Three small servo motors hang under plates in the robot, each on its own 5 mm motor plate. I need the spacer that sets the distance between the two plates. The turn motor has four and each arm motor three, so that's ten per robot and 3,000 a year.

Datum is the underside of the upper plate. The belt runs with its middle 28.9 mm below it. The pulley on the motor's shaft reaches 13.85 mm further down, and must clear the motor plate by at least 1 mm. The shaft stands 25 mm out of the motor's face, which lies against the motor plate's underside, and has to fill most of the pulley.

The upper plate has 4.5 mm holes with 7.6 mm of metal under the screw's head. The motor plate has 4.5 mm slots, for tensioning the belt, in pads at least 11 mm wide. Reckon with 150 N of sideways belt pull per motor.

Length is the size that matters. Belt and pulley need 28.9 + 13.85 = 42.75 mm, so 44 mm leaves 1.25 mm over the motor plate. Any longer would only draw the shaft out of the pulley.

I turn the post from 8 mm bright bar in stainless 303, which cuts freely and needs no coating. The bar's own surface stays, so only the ends are faced, chamfered by 0.5 mm, drilled and tapped. That suits 3,000 a year on a bar lathe.

Each end has an M4 thread 10 mm deep. The two core holes still leave about 20 mm of solid bar between them.

With three posts sharing 150 N and both ends held square, each bends with 50 × 22 = 1,100 N mm. At the tapped section, 8 mm outside and 4 mm inside, that gives about 23 MPa. The 8 mm end fits on the narrowest pad.

The model, in FreeCAD:

```python
"""Motor post. It stands on the motor plate at z = 0; the upper plate's underside, the brief's datum, lies at z = 44."""

import FreeCAD as App
import Part
from FreeCAD import Vector

UP = Vector(0, 0, 1)
DOWN = Vector(0, 0, -1)
PITCH = {2.5: 0.45, 3: 0.5, 4: 0.7, 5: 0.8, 6: 1}
EDGE = 0.5
MOTOR_POST_D = 8
MOTOR_POST_L = 44
MOTOR_POST_THREAD = 10


def drill(part, d, depth, mouths, way=DOWN):
    for mouth in mouths:
        part = part.cut(Part.makeCylinder(d / 2, depth, Vector(*mouth), way))
    return part


def tap(part, m, depth, mouths, way=DOWN):
    """A blind thread, with its core hole three pitches deeper."""
    part = drill(part, m, depth, mouths, way)
    return drill(part, m - PITCH[m], depth + 3 * PITCH[m], mouths, way)


def rim_edges(part):
    """The outlines of the lowest and highest face."""
    return [edge for edge in part.Edges if isinstance(edge.Curve, Part.Circle)]


part = Part.makeCylinder(MOTOR_POST_D / 2, MOTOR_POST_L)
part = part.makeChamfer(EDGE, rim_edges(part))
part = tap(part, 4, MOTOR_POST_THREAD, [(0, 0, 0)], UP)
part = tap(part, 4, MOTOR_POST_THREAD, [(0, 0, MOTOR_POST_L)])

result = part
Part.show(result)
```
